This part encloses the electronics at the stern of an underwater glider's 320 mm pressure hull. Its end seams are 240 mm apart. Measure from the aft end, with angles from port toward the top.

- Both neighbours enter with spigots 299.84 mm across and 43 long. O-rings sit 23 and 34 mm from the seam. Nearer the seam is a 302.3 mm land with twelve M5 threads, 7 mm in, the first at 15°.
- A fairing, 314 mm inside and 320 outside, laps the first 20 mm. Its six M4 screws are 10 mm in, from 0°.
- A 26 mm clamp covers the front seam, so nothing may stand proud there.
- Five M16 × 1.5 fittings, four sockets and a probe, sit at 120 mm, at 25, 3, −22, −45 and −62°. Each needs a flat 28 mm seat. An M4 earth screw goes at −77°.

Sea pressure is 2 MPa. Ten a year.

Sea pressure and five threaded fittings pull the wall two ways, so it isn't one thickness. It is turned from thick 6061 tube. Most of the length between the seals is 6 mm thick, where the hoop stress is 2 × 160 / 6 = 53 MPa. A rib 20 mm wide stays at mid-length, 11 mm thick, and the fittings screw into it. After a 0.7 mm spot face they have 10.3 mm of thread; the thin wall would give about 5. The spot face is that deep because a 28 mm circle on this curve falls away by 0.6 mm.

Each end has a 302.5 mm screw land, then a 15 degree lead-in to the 300 mm seal bore, so the O-rings pass the screw holes without touching them. The M5 holes are countersunk, so their screws lie flush under the clamp and the fairing. The aft 20 mm is turned down to 313.2 mm, which brings the fairing flush. Hard anodising and paint keep the sea off the skin. They also insulate, so the threads and countersinks are masked and stay bare: through them the screws and the earth lead join the hull to the zinc anodes on the keel, which guard what metal the sea still reaches.

The part in build123d (millimetres):

```python
"""Aft tube."""

import functools
import math
from typing import NamedTuple
from build123d import *

PITCH = {3: 0.5, 4: 0.7, 5: 0.8, 6: 1.0, 8: 1.25, 10: 1.5}
CLEARANCE = {3: 3.4, 4: 4.5, 5: 5.5, 6: 6.6, 8: 9.0, 10: 11.0}
SUNK_HEAD = {4: (8.96, 2.5), 5: (11.2, 3), 6: (13.44, 4)}  # ISO 10642: diameter, key
SUNK = 0.15  # countersunk heads lie this far under a curved skin
PORT_THREAD = (16, 1.5)  # penetrators, bulkhead sockets and valves, M16 x 1.5
EDGE = 0.5  # lead-in chamfer
RAMP = 1 / math.tan(math.radians(15))  # length of an O-ring's lead-in for each millimetre that it rises
HULL_R = 160
HULL_WALL = 6
BANDS = (220, 640, 1060)  # the tubes part under the bands
SEAT_L, SEAT_R = 20, 156.6  # the end tubes run on under the fairings
AFT_END = -SEAT_L
PIPE_ID = 298
RELIEF_L = 186  # the most that the thin wall may reach from each end; in this tube it stops at the rib, 110 in
SEAL_R, LAND_R, LAND_L, SPIGOT_L = 150, 151.25, 14, 43  # spigot 300 H8/e8, with room for the anodising, behind a screw land that the O-rings clear
HULL_SCREW_X, HULL_SCREWS = 7, 12
FAIRING_SCREW_X, FAIRING_SCREWS = 10, 6
SPOT_D, SPOT_FACE = 28, 0.7  # seat of a bulkhead socket's O-ring
SIDE_PORT_X = (AFT_END + BANDS[0]) / 2  # on the aft tube's rib
SIDE_PORTS, BOND_ANGLE = {"enable": 25, "deck": 3, "probe": -22, "pod": -45, "release": -62}, -77  # angles from port


class Drilled(NamedTuple):
    """One hole: where it starts, its direction, its drill or finished diameter, and its depth."""

    at: tuple
    along: tuple
    d: float
    depth: float
    kind: str = "drill"  # or "ream", "bore", or "flat" for a flat floor
    through: bool = False
    tap: float = 0
    pitch: float = 0
    tap_depth: float = 0
    sink: float = 0


class Round(float):
    """A corner radius in an outline; a plain number there is a chamfer."""


def directed(spots, along):
    return [(spot, along) for spot in spots] if along else spots


def plain(d, depth, spots, along=None, kind="drill", through=True, sink=0):
    return [Drilled(tuple(at), tuple(way), d, depth, kind, through, sink=sink) for at, way in directed(spots, along)]


def clear(size, depth, spots, along=None, sunk=False):
    return plain(CLEARANCE[size], depth, spots, along, sink=SUNK_HEAD[size][0] + 2 * SUNK if sunk else 0)


def recess(d, depth, spots, along=None):
    return plain(d, depth, spots, along, "flat", through=False)


def tapped(thread, depth, spots, along=None, through=False):
    size, pitch = thread if isinstance(thread, tuple) else (thread, PITCH[thread])
    core = round((size - pitch) * 20) / 20
    return [Drilled(tuple(at), tuple(way), core, depth if through else depth + 2.5 * pitch, "drill", through, size, pitch, depth) for at, way in directed(spots, along)]


def polar(r, angle):
    """(y, z) at an angle from port toward the top."""
    return r * math.cos(math.radians(angle)), r * math.sin(math.radians(angle))


def circle(r, count, first=0):
    return [polar(r, first + 360 * k / count) for k in range(count)]


def radial(x, r, count, first=0):
    """Places and inward directions round the x axis."""
    return [((x, r * y, r * z), (0, -y, -z)) for y, z in circle(1, count, first)]


def outline(points, plane=Plane.XY):
    """A closed sketch through (u, v); a third entry chamfers or rounds that corner."""
    with BuildSketch() as sketch:
        with BuildLine():
            Polyline(*[p[:2] for p in points], close=True)
        make_face()
        for u, v, size in (p for p in points if len(p) == 3):
            corner = sketch.vertices().sort_by_distance((u, v, 0))[0]
            fillet(corner, float(size)) if isinstance(size, Round) else chamfer(corner, size)
    return plane * sketch.sketch


@functools.cache
def cutter(d, depth, kind, through, tap, tap_depth, sink):
    """What a hole removes, down from z = 0."""
    r, end = d / 2, depth + (1 if through else 0)
    if tap:
        wall = [(tap / 2, 1), (tap / 2, -end)] if through else [(tap / 2, 1), (tap / 2, -tap_depth), (r, -tap_depth), (r, -end)]
    else:
        wall = [(sink / 2 + 1, 1), (r, r - sink / 2), (r, -end)] if sink else [(r, 1), (r, -end)]
    point = 0 if through or kind in ("flat", "bore") else r / math.tan(math.radians(59))
    return Solid.revolve(Face(Wire.make_polygon([(*polar(u, 40), v) for u, v in [(0, 1), *wall, (0, -end - point)]])), 360, Axis.Z)


def facing(at, along):
    """The place of a screw or cutter whose shank points that way."""
    return Location(Plane(origin=at, z_dir=-Vector(along)))


def drill(holes):
    """Cuts the holes out of the part being built, those of one size together."""
    for size in dict.fromkeys(h[2:] for h in holes):
        add([facing(h.at, h.along) * cutter(h.d, h.depth, h.kind, h.through, h.tap, h.tap_depth, h.sink) for h in holes if h[2:] == size], mode=Mode.SUBTRACT)


def tube_holes(length, aft_seat=False, fore_seat=False):
    holes = []
    for end, way, seat in ((0, 1, aft_seat), (length, -1, fore_seat)):
        r = SEAT_R if seat else HULL_R
        holes += clear(5, r - LAND_R, radial(end + way * HULL_SCREW_X, r, HULL_SCREWS, 15), sunk=True)
        if seat:
            holes += tapped(4, r - LAND_R, radial(end + way * FAIRING_SCREW_X, r, FAIRING_SCREWS), through=True)
    return holes


AFT_TUBE_L = BANDS[0] - AFT_END
AFT_TUBE_HOLES = tube_holes(AFT_TUBE_L, aft_seat=True)


def hull_port(x, angle, wall):
    """A spot face and a thread through the wall, for a bulkhead socket."""
    inward = (0, *polar(-1, angle))
    return recess(SPOT_D, SPOT_FACE, [(x, *polar(HULL_R, angle))], inward) + tapped(PORT_THREAD, wall, [(x, *polar(HULL_R - SPOT_FACE, angle))], inward, through=True)


SIDE_PORT_HOLES = {name: hull_port(SIDE_PORT_X - AFT_END, angle, HULL_R - PIPE_ID / 2) for name, angle in SIDE_PORTS.items()}
HULL_BOND_HOLE = tapped(4, 6.3, [(SIDE_PORT_X - AFT_END, *polar(HULL_R, BOND_ANGLE))], (0, *polar(-1, BOND_ANGLE)))


def hull_relief(length):
    """Corners of the recess that thins the wall between a seal's bore and the rib."""
    thin, reach = HULL_R - HULL_WALL, min(RELIEF_L, length / 2 - 10)
    return [(SPIGOT_L + 3, SEAL_R), (SPIGOT_L + 14, thin), (reach - 5, thin), (reach, PIPE_ID / 2)]


holes = AFT_TUBE_HOLES + HULL_BOND_HOLE + sum(SIDE_PORT_HOLES.values(), [])
length = AFT_TUBE_L
holes = holes
aft_seat = True
fore_seat = False

bore = [(0, LAND_R, EDGE), (LAND_L, LAND_R), (LAND_L + RAMP * (LAND_R - SEAL_R), SEAL_R), *hull_relief(length)]
skin = lambda seat: [(SEAT_L, HULL_R), (SEAT_L, SEAT_R), (0, SEAT_R, EDGE)] if seat else [(0, HULL_R)]
far = lambda points: [(length - x, *rest) for x, *rest in points[::-1]]
with BuildPart() as tube:
    revolve(outline(bore + far(bore) + far(skin(fore_seat)) + skin(aft_seat)), Axis.X)
    drill(holes)

result = tube.part
```
